- Needed: 3,000 a year, for the main axis of a robot.
- Job: take the drive from a motor pinion at half its speed and pass it to the input sleeve of a hollow reducer.
- Datum: the sleeve's upper face. A spigot of 77.96 mm stands 6 mm above it, with six M6 threads on a 94 mm circle around it.
- Pinion: module 2, 50 teeth, 20°, 150 mm to the side, teeth from 0 to 17 mm above the datum.
- A ball bearing 70 × 90 × 10 above the gear, at 17 to 27 mm, guides it. Its boss in the frame, 106 mm across at the bottom, ends 18 mm above the datum.
- A 60 mm cable tube stands still in the middle. The frame's wall is at least 120 mm from the axis.
- 60 N m at peak, 1,840 rpm, in oil.

Half speed from 50 teeth means 100 teeth of module 2, which also gives the 150 mm centre distance. The gear is 204 mm across its tips.

At peak the teeth carry 60 / 0.1 = 600 N. Over 16 mm of width that bends them at about 45 MPa, so strength isn't the issue. 16MnCr5 is case-hardened for flank wear at 1,840 rpm, and the flanks are ground afterwards. The blank is forged, because turning the slim hub out of 204 mm bar would waste half of it.

A 78 mm recess, 6.5 mm deep, centres the gear on the sleeve's spigot. Journal, recess and flanks are ground true to one another. The 70.01 mm journal grips the bearing, and a 1 mm step beneath it touches only the inner ring.

The gear's face ends 2 mm under the frame's boss, so the six screw heads are sunk 6 mm. The 63 mm bore clears the cable tube by 1.5 mm all round.

CAD program (CadQuery, mm):

```python
"""Centre gear."""

import math
import cadquery as cq

LEAD_IN = 0.5
SNUG = 0.01
PRESSURE_ANGLE = 20
MODULE, TEETH, END = 2, 100, 16
BACKLASH = 0.05  # off each tooth: a mesh stays free with its centres 0.07 too close
TIP = MODULE * (TEETH + 2) / 2
ROOT = TIP - 2.25 * MODULE
HUB = END + 1
TOP = HUB + 10
JOURNAL = (70 + SNUG) / 2
HOLLOW = (79 - 1) / 2
BORE = 63 / 2


def polar(radius, angle):
    return radius * math.cos(math.radians(angle)), radius * math.sin(math.radians(angle))


def half_tooth(radius):
    """Half the angle that an involute tooth takes at a radius, in degrees."""
    angle, pitch = math.radians(PRESSURE_ANGLE), MODULE * TEETH / 2
    there = math.acos(pitch * math.cos(angle) / radius)
    thick = MODULE * math.pi / 2 - BACKLASH
    return math.degrees(thick / (2 * pitch) + math.tan(angle) - angle - math.tan(there) + there)


def tooth_gap():
    """The gap between two teeth, centred on +x and open beyond the tips."""
    radii = [ROOT + (TIP + 0.15 - ROOT) * share for share in (0, 0.1, 0.3, 0.62, 1)]
    a = [polar(r, 180 / TEETH - half_tooth(r)) for r in radii]
    b = [(x, -y) for x, y in a]
    return (
        cq.Workplane("XY")
        .moveTo(*a[0])
        .threePointArc(a[1], a[2])
        .threePointArc(a[3], a[4])
        .lineTo(TIP + MODULE, 0)
        .lineTo(*b[4])
        .threePointArc(b[3], b[2])
        .threePointArc(b[1], b[0])
        .close()
        .extrude(END)
    )


# corners (radius, z), with a lead-in on every square outside corner
profile = [
    (TIP - LEAD_IN, 0),
    (TIP, LEAD_IN),
    (TIP, END - LEAD_IN),
    (TIP - LEAD_IN, END),
    (37.5, END),
    (37.5, HUB - 0.4),
    (37.5 - 0.4, HUB),
    (JOURNAL, HUB),
    (JOURNAL, TOP - LEAD_IN),
    (JOURNAL - LEAD_IN, TOP),
    (BORE + LEAD_IN, TOP),
    (BORE, TOP - LEAD_IN),
    (BORE, 6.5 + LEAD_IN),
    (BORE + LEAD_IN, 6.5),
    (HOLLOW, 6.5),
    (HOLLOW, LEAD_IN),
    (HOLLOW + LEAD_IN, 0),
]

gear = (
    cq.Workplane("XZ")
    .polyline(profile)
    .close()
    .revolve(360, (0, 0), (0, 1))
    .copyWorkplane(cq.Workplane("XY", origin=(0, 0, END)))
    .polarArray(47, 0, 360, 6)
    .cboreHole(6.6, 11, 6)
)

# spur teeth, the first one on +x
gap = tooth_gap().val()
gaps = [gap.rotate((0, 0, 0), (0, 0, 1), 360 * (k + 0.5) / TEETH) for k in range(TEETH)]

result = gear.cut(cq.Workplane("XY").newObject(gaps))
```
